Fourteen joints of a small humanoid, all built in one year, need a coupling from a servo's output to a sheet-metal arm that lies between the coupling's disc and the servo. Heights are from the underside of the servo's lugs. The case's boss ends at 11 mm. A 25-tooth spline, 5.9 mm across, stands from there to 14.5 mm, with an M3 thread in its end. The arm lies from 14.7 to 15.9 mm and is 20 mm wide, with an 8 mm hole and four M2 clearance holes on a 10 mm square; a tapped ring lies behind it. Other parts pass 22.9 mm above the lugs. The servo stalls at 2 N m.

The coupling has to reach the spline through an 8 mm hole, so it is a disc with a slim hub. I turn it from 6061-T6 bar, drill it, broach the spline and anodise it blue. The hub is 7.8 mm across, which centres the arm, and starts at 11.3 mm, clear of the boss. The socket is blind, so a groove 6.1 mm across and 0.8 mm wide at its floor lets the broach run out. That leaves 2.4 mm of teeth. The hub is thinnest at the groove, with a 0.85 mm wall, and 2 N m gives 34 MPa of shear there. The centre screw draws the socket's floor onto the shaft's end. The disc is 20 mm across and 5.5 mm thick. The four M2 heads are sunk 0.8 mm and end at 22.2 mm, inside the limit.

CAD program (build123d, mm):

```python
"""Fork horn. In its servo's frame. The disc lies outside a fork's cheek, and the hub reaches through it to the 25T spline.
The centre screw draws the socket's flat floor onto the shaft's end: 16 mm2, or 100 MPa at 1 N m on the screw."""

from build123d import *

T = 1.2  # all brackets and covers
M2_CLEAR = 2.2
BOSS_TOP = 11
SPLINE_D, SPLINE_ROOT, SPLINE_TEETH, SPLINE_TOP = 5.9, 5.3, 25, 14.5  # 25T servo spline
PLAY = 0.3
HORN_D, HORN_HOLE, HORN_SQUARE = 20, 8, 10
HORN_FOOT = BOSS_TOP + PLAY
HORN_T = 5.5
CHEEK = SPLINE_TOP + 0.2  # a fork's cheek slides over the spline, and the horn goes on outside it
FORK_HORN_FACE, FORK_HORN_SEAT = CHEEK + T + HORN_T, 19
FORK_HUB_D = HORN_HOLE - 0.2  # centres the cheek; no stock horn has a hub so long and thin, so this one is turned and broached
HORN_BORE, HORN_RECESS = 3.2, 6.4  # for the centre screw and its head
HORN_SINK, HORN_SINK_D = 0.8, 4.3  # for the four screw heads in a fork's horn
HORN_CHAMFER = 0.4
PILOT_D = 5.2  # flat-bottomed, for the blind spline: its floor is the shoulder that the shaft's end bears on
RELIEF_D, RELIEF_W = 6.1, 0.8  # groove at that floor, in which the broach runs out
HORN_HOLES = [(i * HORN_SQUARE / 2, j * HORN_SQUARE / 2) for i in (-1, 1) for j in (-1, 1)]
LEAD_IN = 0.3
SPLINE_CORNERS = [Vector((SPLINE_ROOT if k % 2 else SPLINE_D) / 2, 0).rotate(Axis.Z, k * 180 / SPLINE_TEETH) for k in range(2 * SPLINE_TEETH)]


def spline(plane):
    """Section of the 25-tooth output spline."""
    with BuildSketch(plane) as sketch:
        Polygon(*SPLINE_CORNERS, align=None)
    return sketch.sketch


disc, teeth_end = FORK_HORN_FACE - HORN_T, SPLINE_TOP - RELIEF_W
with BuildPart() as horn:
    with BuildSketch(Plane.XZ) as half:
        Polygon((PILOT_D / 2, HORN_FOOT), (FORK_HUB_D / 2, HORN_FOOT), (FORK_HUB_D / 2, disc), (HORN_D / 2, disc), (HORN_D / 2, FORK_HORN_FACE),
                (HORN_RECESS / 2, FORK_HORN_FACE), (HORN_RECESS / 2, FORK_HORN_SEAT), (HORN_BORE / 2, FORK_HORN_SEAT),
                (HORN_BORE / 2, SPLINE_TOP), (RELIEF_D / 2, SPLINE_TOP), (RELIEF_D / 2, teeth_end), (PILOT_D / 2, teeth_end), align=None)
        chamfer(half.vertices().group_by(Axis.X)[-1], HORN_CHAMFER)
        chamfer(half.vertices().group_by(Axis.Y)[0].sort_by(Axis.X)[-1], LEAD_IN)
    revolve(axis=Axis.Z)
    extrude(spline(Plane.XY.offset(HORN_FOOT)), amount=teeth_end - HORN_FOOT, mode=Mode.SUBTRACT)
    with Locations(*[(x, y, FORK_HORN_FACE) for x, y in HORN_HOLES]):
        CounterBoreHole(M2_CLEAR / 2, HORN_SINK_D / 2, HORN_SINK)

result = horn.part
```
